A control rod pulls and pushes a flat crank inside a spreader's gate linkage. This piece joins the two and lets the rod's length be set. Datum: the pin on the crank, and the crank's outer face.

- The pin's 8 mm shoulder stands 3 mm out from that face, under a screw head. The piece must turn on it.
- The rod is 8 mm, threaded, and lies square to the pin. Its line crosses the pin's axis 11.75 mm behind the crank's outer face, on the crank's far side.
- The rod is clamped by two M8 nuts, 13 mm across flats. Its end stands 20 mm past its seat and is adjusted 7 mm either way.
- The pin's own nut, 10 mm across flats, is on the rod's side, and the rod's end must not reach it.
- Within 10 mm to either side of the rod's line, the crank's edge lies at most 16 mm from the pin, measured along the rod.
- Force along the rod: 350 N, both ways.
- Brine and grit. 20,000 a year.

The pin is on one side of the crank and the rod on the other, so the piece has to reach round the crank's edge. A stamped strip with one 90° bend does it: a flat eye on the pin, and a tab that the rod passes through.

The sheet is 2.5 mm S235, which leaves 0.5 mm of play on the 3 mm shoulder so the eye turns freely. The strip is 20 mm wide, and both holes are 8.2 mm.

The tab stands 42 mm from the pin. The rod's end needs 20 mm, the adjustment 7 mm and the pin's nut about 6 mm, so 9 mm stays free at the worst setting.

The pull runs through the flat eye, 13.25 mm to the side of the rod, so the tab bends. At the edge of the rod's nut, 350 N makes about 113 MPa, half of yield. The bend has a 2.5 mm inner radius, equal to the sheet, to avoid cracking. It is plated with 25 µm of zinc.

CAD program (FreeCAD, mm):

```python
"""Rod bracket.

The pin's axis is z, and z = 0 is the flat eye's face under the screw head.
z rises toward the crank, whose outer face is at z = 2.75 with the play shared evenly.
The rod runs along x at z = 14.5.
"""

import math

import FreeCAD as App
import Part
from FreeCAD import Vector

PIVOT_HOLE = 8.2
LINK_T = 2.5
BRACKET_L, BRACKET_W, BRACKET_REACH, BRACKET_BEND_R = 42, 20, 12, 2.5

root, outer, hole = BRACKET_L - BRACKET_BEND_R, BRACKET_BEND_R + LINK_T, LINK_T + BRACKET_REACH


def strip_point(x, z):
    return Vector(x, -BRACKET_W / 2, z)


def bend_middle(radius):
    d = radius * math.sqrt(0.5)
    return strip_point(root + d, outer - d)


# The bent strip, from eye to eye
p1 = strip_point(0, 0)
p2 = strip_point(root, 0)
p3 = strip_point(BRACKET_L + LINK_T, outer)
p4 = strip_point(BRACKET_L + LINK_T, hole)
p5 = strip_point(BRACKET_L, hole)
p6 = strip_point(BRACKET_L, outer)
p7 = strip_point(root, LINK_T)
p8 = strip_point(0, LINK_T)
profile = Part.Wire([
    Part.LineSegment(p1, p2).toShape(),
    Part.Arc(p2, bend_middle(outer), p3).toShape(),
    Part.LineSegment(p3, p4).toShape(),
    Part.LineSegment(p4, p5).toShape(),
    Part.LineSegment(p5, p6).toShape(),
    Part.Arc(p6, bend_middle(BRACKET_BEND_R), p7).toShape(),
    Part.LineSegment(p7, p8).toShape(),
    Part.LineSegment(p8, p1).toShape(),
])
bracket = Part.Face(profile).extrude(Vector(0, BRACKET_W, 0))

# The round eyes, with the pin's hole in the flat one and the rod's in the upright one
upright = App.Placement(Vector(BRACKET_L, 0, hole), App.Rotation(Vector(1, 1, 1), 120))
flat_eye = Part.makeCylinder(BRACKET_W / 2, LINK_T)
upright_eye = Part.makeCylinder(BRACKET_W / 2, LINK_T)
upright_eye.Placement = upright
pin_hole = Part.makeCylinder(PIVOT_HOLE / 2, LINK_T)
rod_hole = Part.makeCylinder(PIVOT_HOLE / 2, LINK_T)
rod_hole.Placement = upright
bracket = bracket.fuse(flat_eye).fuse(upright_eye).removeSplitter()
bracket = bracket.cut(pin_hole).cut(rod_hole)

result = bracket
Part.show(result)
```
